Outer half of a walking toy's hollow leg; one piece must fit left and right. Datum: hip axis in the seam plane; x outward, y fore and aft, z up, in mm.

- Pins: 2.5 at z 0 and at z -107.5.
- Body opening near z -17: reaches x 15.4 and y ±25.6, and y ±26.9 in a notch 3 wide at the seam; the leg swings 7° each way in it.
- Shoe's ears at the ankle: inner face at x 16.9.
- Inner half: flange 0.3 thick, standing 0.85 out along the front and rear edges.
- Battery tray, centred on z -67: inserted from the seam side, 27.8 wide; its four tabs span 52.6 lengthwise and need the outer wall to hook on.
- Hatch hinge: ears 17 wide overall, pin at z -36.5, 2.0 rivet at z -31.5. Latch rivet: 2.5, at z -100.5.
- A levelling bar, 6 wide, hangs at y 18 or -18 from z 0 and enters the leg from above.

Up to 10 N fore and aft at the ankle. 100,000 a year.

Fore and aft symmetry is what lets one tool serve both legs, so every hole lies on the centre line. The half is drawn from 0.3 mm DC01, pierced and lacquered.

The outer side is flat, for the hatch, with rounded front and rear. It is 14 mm from the seam at the hip and widens by 1.3° to 16.4 at the ankle, just inside the shoe's ears.

Front and rear edges are drawn as skirts and folded round the inner half's flange. The closed seam stands 1.3 mm out.

The opening is 28.2 × 53 mm, which gives the tray 0.2 mm of play on each side and at each end. A notch 17.6 wide above it passes the hinge's ears. Pin holes are 2.65 mm.

Above z -10.5 the wall narrows to y ±15, and to ±12 at its top, 7 mm above the hip. That lets the levelling bar in on either side.

CAD program (CadQuery, mm):

```python
"""Leg outer."""

import math
import cadquery as cq

TIN = 0.3
PIN = 2.5
PIN_PLAY = 0.15
PIN_HOLE = PIN + PIN_PLAY
HIP_Z = 135
ANKLE_Z = 27.5
SEAM = 1.3
LEG_TOP, LEG_END = 7, -112
LEG_HALF_W, LEG_HALF_D, LEG_FLAT, LEG_TAPER = 14, 22.5, 16, 1.3  # at the hip pin
LEG_SHOULDER = -10.5
HINGE_Z = -36.5
HINGE_W = 17
HINGE_EAR_R = 1.7
HINGE_RIVET_Z = -31.5
LATCH_Z = -100.5
DOOR_W, DOOR_L, DOOR_R = 28.2, 53, 0.3  # the opening under the hatch; the battery tray's tabs stand in its corners
CELL_Z = -67
TIN_RIVET_D = 2
LATCH_RIVET_D = 2.5
RIVET_PLAY = 0.1
LEG_L = HIP_Z - ANKLE_Z
LEG_SIDE = cq.Plane((LEG_HALF_W, 0, 0), (0, 1, 0), (1, 0, math.tan(math.radians(LEG_TAPER))))  # in a leg: its flat outer side

RIM_DRAWN = [(-SEAM, SEAM), (TIN / 2, SEAM), (TIN, SEAM - TIN / 2)]
RIM_FOLDED = [(-2 * TIN, SEAM - TIN / 2), (-1.5 * TIN, SEAM), *RIM_DRAWN[1:]]
FOLD_ROOM = [(-TIN, SEAM - TIN), (0, SEAM - TIN)]
FOLD_MOUTH = [(-2 * SEAM, TIN), (-TIN / 2, TIN)]


def leg_size(z):
    grow = -z * math.tan(math.radians(LEG_TAPER))
    return LEG_HALF_W + grow, LEG_HALF_D + grow


def leg_form(inset):
    """One side of the leg, running on past both ends; its inside also runs on past the seam."""
    form = cq.Workplane("XY")
    for z in (LEG_END - 6, LEG_TOP + 6):
        w, d = (size - inset for size in leg_size(z))
        bulge = d - LEG_FLAT
        past = math.asin(inset / w)
        form = (
            form.copyWorkplane(cq.Workplane("XY", origin=(0, 0, z)))
            .moveTo(-inset, -LEG_FLAT - bulge * math.cos(past))
            .ellipseArc(w, bulge, 270 - math.degrees(past), 360)
            .lineTo(w, LEG_FLAT)
            .ellipseArc(w, bulge, 0, 90 + math.degrees(past))
            .close()
        )
    return form.loft(ruled=True)


def leg_layer(steps):
    """A slab in the seam; at each step's x it is so much deeper than the leg."""
    layer = cq.Workplane("XY")
    for z in (LEG_END - 6, LEG_TOP + 6):
        edge = [(x, leg_size(z)[1] + grow) for x, grow in steps]
        layer = (
            layer.copyWorkplane(cq.Workplane("XY", origin=(0, 0, z)))
            .polyline([(x, -y) for x, y in edge] + edge[::-1])
            .close()
        )
    return layer.loft(ruled=True)


def leg_profile():
    """The leg from the side. Its top is open, and falls away from the hip pin for the levelling bar and the battery's leads."""
    half = [(30, LEG_END), (30, LEG_SHOULDER), (LEG_FLAT - 1, LEG_SHOULDER), (LEG_FLAT - 4, LEG_TOP)]
    return (
        cq.Workplane("YZ")
        .polyline(half + [(-y, z) for y, z in half[::-1]])
        .close()
        .extrude(30, both=True)
        .edges("|X")
        .filter(lambda e: abs(e.Center().y) < LEG_FLAT)
        .fillet(3)
    )


def leg_holes():
    return cq.Workplane("YZ").pushPoints([(0, 0), (0, -LEG_L)]).circle(PIN_HOLE / 2).extrude(30)


def hatch_holes():
    door = cq.Sketch().rect(DOOR_W, DOOR_L).vertices().fillet(DOOR_R)
    hinge = cq.Sketch().rect(HINGE_W + 0.6, 10).vertices().fillet(0.5)
    hinge_at = cq.Location((0, HINGE_Z + HINGE_EAR_R + 0.5 - 5, 0))
    rivets = (
        cq.Workplane(LEG_SIDE)
        .moveTo(0, HINGE_RIVET_Z)
        .circle((TIN_RIVET_D + RIVET_PLAY) / 2)
        .moveTo(0, LATCH_Z)
        .circle((LATCH_RIVET_D + RIVET_PLAY) / 2)
        .extrude(2, both=True)
    )
    return (
        cq.Workplane(LEG_SIDE)
        .placeSketch(door.moved(cq.Location((0, CELL_Z, 0))))
        .extrude(2, both=True)
        .union(cq.Workplane(LEG_SIDE).placeSketch(hinge.moved(hinge_at)).extrude(2, both=True))
        .union(rivets)
    )


result = (
    leg_form(0)
    .union(leg_layer(RIM_FOLDED))
    .cut(leg_layer(FOLD_ROOM))
    .cut(leg_layer(FOLD_MOUTH))
    .cut(leg_form(TIN))
    .intersect(leg_profile())
    .cut(leg_holes())
    .cut(hatch_holes())
)
```
